- Keeps fingers out of a steering gear mesh from below, and comes off for greasing.
- Datum: the ring gear's axis, with z = 0 at its underside. Ring gear: 115 mm tip radius. Pinion: axis at x = 135, tip radius 25, underside at z = +1.
- Two spacers with M5 screws end at z = −2.5, at x = 173, y = ±20.
- A wall surrounds the gears at the sides. Its lower edge is at z = +2, and its outer faces are at y = ±64 and x = 188.
- A yoke turns with the ring gear, inside a radius of 101 mm and right up to z = 0. Nothing else that turns comes past x = 80 at this height.
- Load: a knock by hand. Grease and dust. 300 a year.

The guard has to cover the pinion yet stay out of the yoke's circle. Its inner edge is therefore an arc of 105 mm radius about the ring gear's axis: 4 mm clear of the yoke, and 10 mm under the ring's teeth. The pinion starts at x = 110, so all of it is covered.

On the other three sides the plate reaches the wall's outer faces, at y = ±64 and x = 188. The gap between plate and wall is 4.5 mm high, too low for a finger.

It carries no working load, so 1.9 mm DC01 sheet is enough. It stays flat and is only laser-cut and painted: the spacers set its height, and a fold would add nothing. Two 5.5 mm holes take the screws, so greasing the teeth means undoing two screws from below. The outer corners are rounded to 7 mm.

The model, in OpenSCAD:

```openscad
/* Pinion guard. It covers the mesh from below, and comes off to grease the teeth.
Here z = 0 is the plate's underside, which lies at z = -4.4 from the brief's datum. */

$fn = 96;

T2 = 1.9;
T3 = 3.04;
SIDES = [-1, 1];
CLEAR_5 = 5.5;
MODULE_STEER = 2.5;
RING_TEETH = 90;
PINION_TEETH = 18;
STEER_X = MODULE_STEER * (RING_TEETH + PINION_TEETH) / 2;
SKIRT_END = STEER_X + 50;
SKIRT_END_HALF = 61;
GUARD_EDGE_R = 105;
GUARD_SCREWS = [for (k = SIDES) [38, k * 20]];
eps = 0.01;

// A plate on z = 0 with through holes [x, y, diameter].
module flat_plate(thickness, holes = []) {
    difference() {
        linear_extrude(thickness) children();
        for (h = holes)
            translate([h[0], h[1], -eps])
                cylinder(d = h[2], h = thickness + 2 * eps);
    }
}

module oblong(x0, y0, x1, y1, radius) {
    offset(r = radius)
        translate([x0 + radius, y0 + radius])
            square([x1 - x0 - 2 * radius, y1 - y0 - 2 * radius]);
}

half = SKIRT_END_HALF + T3;

difference() {
    flat_plate(T2, [for (s = GUARD_SCREWS) [STEER_X + s[0], s[1], CLEAR_5]])
        oblong(GUARD_EDGE_R - 12, -half, SKIRT_END + T3, half, 7);
    translate([0, 0, -eps])
        cylinder(r = GUARD_EDGE_R, h = T2 + 2 * eps, $fn = 360);
}
```
